A bell crank swings on the outside of a robot's elbow, and this is the fixed axle that carries it. Measure from the upper arm's machined pad, outward positive.

The pad is 116 mm across with an 85 mm bore and six M6 threads on a 98 circle. The bore opens into the hollow arm and must be closed. The crank turns on two taper roller bearings, 35 × 62 × 18, which lie between +9 and +48 with 3 mm between them. A 0.3 mm steel seal is clamped outside each inner ring; the inner ring's end is 47 mm across. The crank's legs sweep over the pad from +10 outward.

A retaining plate with four 5.5 mm holes on a 19 circle clamps the bearings from outside, over a 1 mm shim on the axle's end. In a fault the rods load the crank with about 9.3 kN together, in a plane at -35. Yearly quantity: 600.

The rods pull well to one side of the bearings, so bending sizes the axle. At the inner end of the 35 mm seat the moment is 9.3 kN × 44 mm = 409 N m. That gives 97 MPa in a solid 35 mm round, which C45 takes without hardening. I turn axle and flange in one piece and blacken it.

An 84.96 mm spigot, 4 mm long, centres it and closes the arm's bore. The flange covers the pad and is 7 mm thick. Its six M6 screws are countersunk, because the crank's legs pass only 3 mm above the flange.

A 45 mm shoulder at +8.7 supports the first seal and inner ring and stays inside the ring's 47 mm end. The axle stops at +47.3, which leaves 1 mm for the shim that sets the bearings' preload. Four M5 threads in the end hold the retaining plate.

The part in build123d (millimetres):

```python
"""Crank stub."""

from math import cos, radians, sin, tan
from typing import NamedTuple
from build123d import *

ARM_L = 610
PITCH = {3: 0.5, 4: 0.7, 5: 0.8, 6: 1, 8: 1.25, 10: 1.5, 12: 1.75}
CLEAR = {3: 3.4, 4: 4.5, 5: 5.5, 6: 6.6, 8: 9, 10: 11, 12: 13.5}
LEAD_IN = 0.5
SEAL_LEAD, SEAL_CONE = 2.5, 20  # length and angle of the cone over which an O-ring or a lip seal goes in
SLIP = 0.04  # play of a spigot or pin, taken off the shaft
LARGE_SEAL = (35, 52)


class Taper(NamedTuple):
    bore: float
    outside: float
    width: float
    cup: float
    race: tuple
    ribs: tuple


class Circlip(NamedTuple):
    groove: float
    t: float
    band: float
    eye: float


CRANK_BEARING = Taper(35, 62, 18, 14, (25, 29), (20.5, 23.5))  # 32007
NILOS_T = 0.3  # the steel seal of a taper roller bearing
CRANK_CLIP = Circlip(65, 3, 4.8, 3.3)
SHIM_T = 1  # a bearing's shim, chosen at assembly
ARM_HEAD_Y = 145
ARM_PAD_D = 116
HEAD_OPENING = 85
STUB_CIRCLE = 98
STUB_FLANGE_T = 7
CRANK_NEAR = 154
CRANK_HUB_FAR = CRANK_NEAR + 2 * CRANK_BEARING.width + CRANK_CLIP.t
RETAINER_CIRCLE = 19


def polar(r, angle, centre=(0, 0)):
    return centre[0] + r * cos(radians(angle)), centre[1] + r * sin(radians(angle))


def circle_of(count, d, start=None):
    """Evenly spaced points; by default they straddle the x axis."""
    return [polar(d / 2, (180 / count if start is None else start) + 360 * k / count) for k in range(count)]


def facing(point, out):
    """A place whose z axis points out of a face."""
    out = Vector(out).normalized()
    across = Vector(0, 1, 0) if abs(out.X) > 0.999 else Vector(1, 0, 0)
    return Plane(origin=point, x_dir=across - out * across.dot(out), z_dir=out).location


def far(y, at=(0, 0)):
    return facing((at[0], y, at[1]), (0, 1, 0))


def top(z, at=(0, 0)):
    return facing((*at, z), (0, 0, 1))


ARM_HEAD = (ARM_L, 0)


class Holes(NamedTuple):
    """Like holes in one face. kind: drill, ream or tap; sink: a counterbore (d, depth); cone: a countersink's diameter."""
    at: Location
    points: list
    d: float
    depth: float
    kind: str = "drill"
    through: bool = False
    sink: tuple = None
    cone: float = 0
    fine: float = 0

    @property
    def pitch(self):
        return self.fine or PITCH[self.d]

    @property
    def drill_depth(self):
        return self.depth + (0 if self.through else {"drill": 0, "ream": 1, "tap": 3 * self.pitch if self.kind == "tap" else 0}[self.kind])

    def places(self, down=None):
        """Where the screws' heads bear."""
        return [self.at * Pos(*p, -(down if down is not None else self.sink[1] if self.sink else 0)) for p in self.points]


class Seat(NamedTuple):
    """A stepped bore: (diameter, depth from the face), each step with a lead-in; sealed: the steps that take an O-ring or a lip seal."""
    at: Location
    steps: list
    sealed: tuple = ()

    def lead(self, k):
        """The width and the length of a step's lead-in."""
        if k not in self.sealed:
            return LEAD_IN, LEAD_IN
        length = SEAL_LEAD if self.steps[k][0] > LARGE_SEAL[1] else SEAL_LEAD / 2
        return length * tan(radians(SEAL_CONE)), length

    def profile(self):
        """(radius, depth) points from the mouth to the floor."""
        starts = [0, *[depth for _, depth in self.steps]]
        return [p for k, (d, depth) in enumerate(self.steps) for p in ((d / 2 + self.lead(k)[0], starts[k]), (d / 2, starts[k] + self.lead(k)[1]), (d / 2, depth))]


def turned(profile, at=Location(), mode=Mode.ADD):
    """Revolves (radius, height) points about the z axis of a place; a third number rounds that corner."""
    with BuildSketch(mode=Mode.PRIVATE) as section:
        Polygon(*[p[:2] for p in profile], align=None)
        for p in profile:
            if len(p) == 3:
                fillet(section.vertices().sort_by_distance(p[:2])[0], p[2])
    plane = Plane(at)
    revolve(at * Plane.XZ.location * section.sketch.face(), Axis(plane.origin, plane.z_dir), mode=mode)


def drilled(*groups):
    for h in groups:
        r, mouth = h.d / 2, 1 if h.sink else 0.01
        profile = [(0, mouth), (h.sink[0] / 2, mouth), (h.sink[0] / 2, -h.sink[1]), (r, -h.sink[1])] if h.sink else [(0, 0), (h.cone / 2, 0), (r, r - h.cone / 2)] if h.cone else [(0, 2), (r, 2)]
        end = h.depth + (0.5 if h.through else 0)
        profile += [(r, -end)]
        if h.drill_depth > h.depth:
            core = r - (h.pitch / 2 if h.kind == "tap" else 0.1)
            profile += [(core, -end), (core, -h.drill_depth)]
        with BuildPart(mode=Mode.PRIVATE) as hole:
            turned(profile + [(0, profile[-1][1])])
        add([place * hole.part for place in h.places(0)], mode=Mode.SUBTRACT)


STUB_SEAT = Seat(far(ARM_HEAD_Y, ARM_HEAD), [(HEAD_OPENING, 16)])
STUB_HOLES = Holes(STUB_SEAT.at, circle_of(6, STUB_CIRCLE), 6, 11, "tap")


def chamfered(d, z0, z1, c=LEAD_IN):
    """The outside of a plain round, as (radius, height) points."""
    return [(d / 2 - c, z0), (d / 2, z0 + c), (d / 2, z1 - c), (d / 2 - c, z1)]


def solid_of(outside):
    return [(0, outside[0][1]), *outside, (0, outside[-1][1])]


STUB_SHOULDER, STUB_END = CRANK_NEAR - NILOS_T - ARM_HEAD_Y, CRANK_HUB_FAR + NILOS_T - SHIM_T - ARM_HEAD_Y
CONE_SEAT_R = CRANK_BEARING.ribs[1] - 1
STUB_OUTSIDE = [*chamfered(HEAD_OPENING - SLIP, -4, 0)[:2], ((HEAD_OPENING - SLIP) / 2, 0), (ARM_PAD_D / 2, 0), (ARM_PAD_D / 2, STUB_FLANGE_T - LEAD_IN), (ARM_PAD_D / 2 - LEAD_IN, STUB_FLANGE_T),
                (CONE_SEAT_R, STUB_FLANGE_T), (CONE_SEAT_R, STUB_SHOULDER), (CRANK_BEARING.bore / 2, STUB_SHOULDER), *chamfered(CRANK_BEARING.bore, 0, STUB_END)[2:]]
STUB_FLANGE_HOLES = Holes(top(STUB_FLANGE_T), STUB_HOLES.points, CLEAR[6], STUB_FLANGE_T, through=True, cone=13.4)
STUB_END_HOLES = Holes(top(STUB_END), circle_of(4, RETAINER_CIRCLE), 5, 11, "tap")

with BuildPart() as stub:
    turned(solid_of(STUB_OUTSIDE))
    drilled(STUB_FLANGE_HOLES, STUB_END_HOLES)

result = stub.part
```
